Two electric actuators in a floor scrubber, one for the brush deck and one for the squeegee, each hang from a stand. Both stands are to be the same.
- Base: flat steel plate with M8 threads at x ±12, y ±70. Its top is the datum.
- The actuator hangs by a clevis with a flat 64 × 36 mm back, long side along y. That back seats against a downward face at 227 mm. Two M6 screws enter it from above, at y ±24.
- Below the clevis the actuator's body is 44 mm wide in y. It reaches 60 mm to one side in x, and must swing a few degrees in that direction. The rod passes down through the base at the centre.
- Pull on the clevis: 1,500 N downward.
- Indoors, damp.
- Quantity: 400 a year.

The actuator needs a bridge that is open fore and aft. A flat bar bent into a hat shape gives that in one piece, with no welding: 50 × 4 mm S235, four bends, powder coated.

The legs stand 86 mm apart inside, which leaves 11 mm beside the clevis and 21 mm beside the actuator. The top's underside lies at 227 mm. The feet reach out to y ±84, so the M8 heads at ±70 sit clear of the bends.

Bending of the top governs the thickness. Each screw carries 750 N, 21 mm from the middle of the leg. On the section through the 6.6 mm hole, 43.4 mm of net width, that makes 136 MPa, against a yield of 235. At 3 mm it would be about 240 MPa, too much.

All holes are cut to clearance size, because the threads are in the base and the clevis.

CAD program (build123d, mm):

```python
"""Lift tower."""

from typing import NamedTuple
from build123d import *

CHASSIS_Z, PLATE_T = 340, 8
CHASSIS_TOP = CHASSIS_Z + PLATE_T
SLEW_W = 15
GEAR_W = 16
GEAR_DROP = SLEW_W + 2 + GEAR_W
DECK_Z = 67
DECK_T = 8
COLUMN_H = 45
CARRIER_Z = DECK_Z + DECK_T + COLUMN_H + GEAR_DROP
DECK_LIFT = 70
LIFT_SHUT = 215
LIFT_STROKE = 110
CLEVIS_PIN_Z = 24
LIFT_OUT = DECK_LIFT - 1  # the actuator's end switch halts the brush deck 1 short of its upper stop
LIFT_SLOT = 2 * (LIFT_STROKE - LIFT_OUT)  # the actuator's pin lifts the deck by the top of an upright slot this long; run right out, it lies in the slot's middle, and the deck floats on its own weight
LIFT_PIN_Z = LIFT_SLOT + 24
TOWER_H = CARRIER_Z + PLATE_T + LIFT_PIN_Z + LIFT_OUT + LIFT_SHUT + CLEVIS_PIN_Z - CHASSIS_TOP


class Fold(NamedTuple):
    """A folded sheet: the plane and the middle line of its section, its thickness, its width, and the inside radius if not one thickness."""

    plane: Plane
    line: list
    t: float
    width: float
    radius: float = 0


LIFT_TOWER = Fold(Plane.YZ, [(-84, 2), (-45, 2), (-45, TOWER_H + 2), (45, TOWER_H + 2), (45, 2), (84, 2)], 4, 50)
CLEARANCE = {3: 3.4, 4: 4.5, 4.2: 4.8, 5: 5.5, 6: 6.6, 8: 9, 10: 11}
CAP = "ISO4762"
BUTTON = "ISO7380"
FLIP = Rot(180, 0, 0)
ON_BASE = (Align.CENTER, Align.CENTER, Align.MIN)


class Screws(NamedTuple):
    """A set of like screws; each place is the seat of a head, with the shank along its -z."""

    kind: str
    d: float
    length: float
    places: list

    def at(self, *frames):
        return self._replace(places=[frame * place for frame in frames for place in self.places])

    def within(self, frame):
        return self.at(frame.inverse())

    def under(self, grip):
        return [place * Pos(0, 0, -grip) for place in self.places]


def above(z, points):
    return [Pos(x, y, z) for x, y in points]


def below(z, points):
    return [Pos(x, y, z) * FLIP for x, y in points]


def grid(xs, ys):
    return [(x, y) for x in xs for y in ys]


def pair(size):
    return (-size, size)


TOWER_SCREWS = Screws(CAP, 8, 12, above(LIFT_TOWER.t, grid(pair(12), pair(70))))
TOWER_CLEVIS_AT = Pos(0, 0, TOWER_H) * Rot(0, 180, 0)
CLEVIS_HOLES = grid([0], pair(24))
TOWER_CLEVIS_SCREWS = Screws(BUTTON, 6, 14, below(-LIFT_TOWER.t, CLEVIS_HOLES)).at(TOWER_CLEVIS_AT)


def holes(places, d, depth, over=0):
    """Round holes from over each place down its -z."""
    with Locations(*[place * Pos(0, 0, -depth) for place in places]):
        Cylinder(d / 2, depth + over, align=ON_BASE, mode=Mode.SUBTRACT)


def clear(*sets, over=1):
    for screws in sets:
        holes(screws.places, CLEARANCE[screws.d], screws.length, over)


def pad(sketch, z0, z1, at=Location(), mode=Mode.ADD):
    extrude(at * Pos(0, 0, z0) * sketch, z1 - z0, dir=Plane(at).z_dir, mode=mode)


def fold_section(fold):
    with BuildSketch() as section:
        with BuildLine():
            FilletPolyline(*fold.line, radius=(fold.radius or fold.t) + fold.t / 2)
        trace(line_width=fold.t)
    return section.sketch


def folded(fold):
    pad(fold_section(fold), -fold.width / 2, fold.width / 2, fold.plane.location)


with BuildPart() as tower:
    folded(LIFT_TOWER)
    clear(TOWER_SCREWS, TOWER_CLEVIS_SCREWS)

result = tower.part
```
